A tap's plug is drawn down into its conical seat by a spring underneath. Your part sits between that spring and the barrel; we need 300 a year.

Measure downward from the barrel's underside, a flat bronze ring from 16.5 to 26 mm in diameter. Through it comes the plug's shank, 10 mm round with two flats 8.2 mm apart. The spring is a wave washer, 13.5 mm outside and 10.5 inside. It should be 2.5 mm high when fitted and then pushes with 40 N. It rests on an M8 nut, 13 mm across flats, whose face is 4.5 mm down.

When the plug turns, the rubbing must happen at the barrel and must not reach the spring or loosen the nut. The spring must stay centred. A fitter should be able to see that the stack is right. It runs at 100 °C, outside the waterway.

To keep rubbing away from spring and nut, this piece has to turn with the plug. Its hole has two flats 8.4 mm apart, 0.1 mm clear of the shank on each side, with rounded corners that a cutter can leave.

Free-cutting brass C360 turns easily from bar and runs well against bronze. It contains lead, which is acceptable outside the waterway.

The top flange is 23 mm across and 2 mm thick, so it bears on a ring 3.25 mm wide. The web is the same 2 mm, which leaves exactly the spring's 2.5 mm down to the nut. A pocket 14 mm across and 1.5 mm deep keeps the spring centred with 0.25 mm a side.

The pocket's rim, 20 mm outside, ends 3.5 mm down. That leaves a visible 1 mm gap to the nut. If the gap is wrong on a new tap, the spring is missing or badly seated.

The model, in FreeCAD:

```python
"""Keyed washer. Its two flats make it turn with the plug, so that the barrel's friction reaches neither spring nor nut."""

import math

import FreeCAD as App
import Part
from FreeCAD import Vector

SHANK_D, SHANK_AF = 10, 8.2  # a plain shank with two flats drives the keyed washer, and the nut locks on its end
WASHER_D, WASHER_HUB_D, WASHER_T, WASHER_STEP = 23, 20, 3.5, 2
WASHER_PLAY = 0.1
WASHER_CORNER = 1.1
POCKET_D = 14
BREAK = 0.5


def washer_hole():
    r = SHANK_D / 2 + WASHER_PLAY
    y = SHANK_AF / 2 + WASHER_PLAY
    x = math.sqrt(r**2 - y**2)
    outline = Part.Wire([
        Part.LineSegment(Vector(-x, -y, 0), Vector(x, -y, 0)).toShape(),
        Part.Arc(Vector(x, -y, 0), Vector(r, 0, 0), Vector(x, y, 0)).toShape(),
        Part.LineSegment(Vector(x, y, 0), Vector(-x, y, 0)).toShape(),
        Part.Arc(Vector(-x, y, 0), Vector(-r, 0, 0), Vector(-x, -y, 0)).toShape(),
    ])
    hole = Part.Face(outline).extrude(Vector(0, 0, -WASHER_STEP))
    corners = [e for e in hole.Edges if e.BoundBox.ZLength > WASHER_STEP / 2]
    return hole.makeFillet(WASHER_CORNER, corners)


hub = Part.makeCylinder(WASHER_HUB_D / 2, WASHER_T, Vector(0, 0, -WASHER_T))
hub = hub.makeChamfer(BREAK, [e for e in hub.Edges if e.BoundBox.ZMax < -WASHER_T / 2])
washer = Part.makeCylinder(WASHER_D / 2, WASHER_STEP, Vector(0, 0, -WASHER_STEP))
washer = washer.fuse(hub).removeSplitter()
pocket = Part.makeCylinder(POCKET_D / 2, WASHER_T, Vector(0, 0, -WASHER_STEP - WASHER_T))
washer = washer.cut(pocket).cut(washer_hole())

result = washer
Part.show(result)
```
